We need the piece that closes the back of a 30 kg lathe chuck and carries it on the spindle at up to 1,800 rpm. Take the body's back face as datum, forward positive, in mm.

- Spindle: L0 nose, taper 7 in 24, 82.55 at the large end, 60.3 long; collar thread 114.3, 6 to the inch; key 9.525 wide, lying within R46.5.
- Body, 250 across: recess 188, 7 deep; hub 100 across, ending at +16; six M10 holes on a 206 circle, first at 30°. An oil way at 90° leaves it light there.
- Gear ring: rear land R50.5 to 60 at +34.45; leave 0.10 behind it.
- Three pinion shafts, 16 thick, axes at +26, at 60, 180 and 300°.
- Beside each, a screw head 13 across and 5 high, at R103 and 17 sideways (anticlockwise, seen from the front), must not back out.

60 mm bar passes. 1,500 a year.

One casting can do the whole job: flange, threaded boss and thrust ring. Grey iron suits it, since it machines well and the sections are thick.

The boss runs 30 mm behind a 15 mm flange, and the bore carries on 15.7 mm in front. Together that is 60.7 mm, enough for the whole nose, and it stops 0.3 mm short of the hub. Beyond the taper the bore is 66.

A ring of 102 to 120 diameter reaches forward to +34.35 and stops the gear ring. Three 18 mm gaps in it let it slide over the pinion shafts from behind. Pockets 5.5 deep cover the screw heads, which leaves them 0.5 mm to back out.

The spigot has 0.01 play in the recess, with a grinding relief at its foot. Taper, spigot and seat are ground in one holding, so they run true to each other. The keyway is 9.6 wide, goes straight through for the broach, and lies at 270°, opposite the oil way, for balance.

CAD program (CadQuery, mm):

```python
"""Mount. z = 0 bears on the body's back."""

import math

import cadquery as cq

BODY_L = 82
EDGE = 1
FLOOR = 25.5
HUB_END = 66
RECESS_D = 188
PINION_ANGLES = (180, 300, 60)
OILER_ANGLE = 90
BOLT_PCD = 206
BOLTS = 6
BOLT_START = 30
TAPER_D = 82.55
TAPER = 7 / 24
THREAD_D = 114.3
KEYWAY_W = 9.6
KEYWAY_R, MOUNT_BORE, BOSS_L = 46.5, 66, 30  # the key passes at its full height, and the 60.3 nose ends short of the hub
KEYWAY_ANGLE = OILER_ANGLE + 180  # keyway and oil way balance each other
FLANGE_D, FLANGE_T, SPIGOT_L, SPIGOT_PLAY = 228, 15, 6, 0.01
SPIGOT_RELIEF_W, SPIGOT_RELIEF = 1.5, 0.5  # grinding relief at the spigot's foot
RELIEF_D, RELIEF_W, THREAD_CHAMFER = 108.3, 9, 3
BOLT_CLEAR, BOLT_SINK_D, BOLT_SINK = 11, 17, 10.5
RING_ID, RING_OD, RING_GAP, HUB_GAP, END_PLAY = 102, 120, 18, 0.3, 0.15  # thrust ring behind the scroll
SCROLL_T = 22
GROOVE_AT = 103
STUD_POCKET_D, STUD_POCKET = 15, 5.5
STUD_AT = (GROOVE_AT, 17)
MOUNT_END = -FLANGE_T - BOSS_L
MOUNT_FRONT = BODY_L - HUB_END - HUB_GAP
RING_FRONT = BODY_L - FLOOR - SCROLL_T - END_PLAY
TAPER_END = MOUNT_END + (TAPER_D - MOUNT_BORE) / TAPER


def turned(profile):
    """A solid of revolution about Z from (radius, z) corners."""
    return cq.Workplane("XZ").polyline(profile).close().revolve(360, (0, 0, 0), (0, 1, 0))


thread, flange, spigot, c = THREAD_D / 2, FLANGE_D / 2, (RECESS_D - SPIGOT_PLAY) / 2, THREAD_CHAMFER
blank = turned([(TAPER_D / 2, MOUNT_END), (thread - c, MOUNT_END), (thread, MOUNT_END + c), (thread, -FLANGE_T - RELIEF_W),
                (RELIEF_D / 2, -FLANGE_T - RELIEF_W + c), (RELIEF_D / 2, -FLANGE_T), (flange - EDGE, -FLANGE_T), (flange, EDGE - FLANGE_T),
                (flange, 0), (spigot - SPIGOT_RELIEF, 0), (spigot - SPIGOT_RELIEF, SPIGOT_RELIEF_W), (spigot, SPIGOT_RELIEF_W),
                (spigot, SPIGOT_L - EDGE), (spigot - EDGE, SPIGOT_L), (RING_OD / 2, SPIGOT_L), (RING_OD / 2, RING_FRONT), (RING_ID / 2, RING_FRONT),
                (RING_ID / 2, MOUNT_FRONT), (MOUNT_BORE / 2, MOUNT_FRONT), (MOUNT_BORE / 2, TAPER_END)])

ring_gaps = (
    cq.Workplane("XY", origin=(0, 0, MOUNT_FRONT))
    .polarArray(RING_OD / 2, PINION_ANGLES[0], 360, len(PINION_ANGLES))
    .rect(RING_OD / 2, RING_GAP)
    .extrude(RING_FRONT)
)
keyway = (
    cq.Workplane("XY", origin=(0, 0, MOUNT_END))
    .transformed(rotate=(0, 0, KEYWAY_ANGLE))
    .center(KEYWAY_R / 2, 0)
    .rect(KEYWAY_R, KEYWAY_W)
    .extrude(MOUNT_FRONT - MOUNT_END)
)
flange_back = cq.Workplane(cq.Plane(origin=(0, 0, -FLANGE_T), xDir=(1, 0, 0), normal=(0, 0, -1)))
stud_angle = math.degrees(math.atan2(STUD_AT[1], STUD_AT[0]))

mount = (
    blank.cut(ring_gaps)
    .cut(keyway)
    .copyWorkplane(flange_back)
    .polarArray(BOLT_PCD / 2, BOLT_START, 360, BOLTS)
    .cboreHole(BOLT_CLEAR, BOLT_SINK_D, BOLT_SINK, FLANGE_T)
    .copyWorkplane(cq.Workplane("XY"))
    .polarArray(math.hypot(*STUD_AT), PINION_ANGLES[0] + stud_angle, 360, len(PINION_ANGLES))
    .hole(STUD_POCKET_D, STUD_POCKET)
)

result = mount
```
